Water leaves the tap's column level and must arrive at the outlet pointing straight down. The datum is the floor of the level socket where this piece starts, on its axis; that socket is 18.1 mm wide and 12 mm deep. The outlet's socket is also 18.1 mm wide and opens upward. Its axis lies 198.5 mm further out, its floor 101 mm below the datum and its mouth 93.5 mm below. Both joints are silver-brazed, and the assembly is then polished and chromed. A pot hung on the outlet pulls down with 63 N. The water reaches 80 °C. The look should be one calm curve, and 20,000 pieces a year are planned.

I want stock tube and a single bend. Annealed C260 brass, 18 mm across with a 1 mm wall, fits both sockets with the 0.05 mm gap on each side that brazing needs.

The wall is settled by the hung pot. Where the tube leaves the first socket, the load is 186.5 mm away: 63 × 186.5 / 215 mm³ = 55 MPa, which soft brass takes.

The bend's radius is 92 mm, five times the diameter. It could hardly be larger: the tube drops 101 mm in all, and the 9 mm left straight has to fill a socket 7.5 mm deep. The level end stays straight for 106.5 mm. I bend over a mandrel so that the thin tube stays round.

The model, in FreeCAD:

```python
"""Spout."""

import math

import FreeCAD as App
import Part
from FreeCAD import Vector

SPOUT_D = 18
TUBE_WALL = 1
TUBE_LAP = 12
BALL_Z = 319.5
BALL_FRONT = 14
SPOUT_COLLAR_L = 19.5
REACH, BEND_R = 220, 92
SPOUT_X = BALL_FRONT + SPOUT_COLLAR_L - TUBE_LAP
OUTLET_Z = 202
RING_H = 3.5
RING_NECK_H = 2
SPOUT_STOP = 11
HOLDER_Z = OUTLET_Z + RING_H + RING_NECK_H
SPOUT_RUN, SPOUT_DROP = REACH - SPOUT_X, BALL_Z - HOLDER_Z - SPOUT_STOP

bend_start = Vector(SPOUT_RUN - BEND_R, 0, 0)
bend_end = Vector(SPOUT_RUN, 0, -BEND_R)
bend_mid = Vector(
    SPOUT_RUN - BEND_R + BEND_R * math.sin(math.pi / 4),
    0,
    -BEND_R + BEND_R * math.cos(math.pi / 4),
)

path = Part.Wire([
    Part.LineSegment(Vector(0, 0, 0), bend_start).toShape(),
    Part.Arc(bend_start, bend_mid, bend_end).toShape(),
    Part.LineSegment(bend_end, Vector(SPOUT_RUN, 0, -SPOUT_DROP)).toShape(),
])


def sweep_circle(radius):
    profile = Part.Wire([Part.makeCircle(radius, Vector(0, 0, 0), Vector(1, 0, 0))])
    return path.makePipeShell([profile], True, False)


spout = sweep_circle(SPOUT_D / 2).cut(sweep_circle(SPOUT_D / 2 - TUBE_WALL))

result = spout
Part.show(result)
```
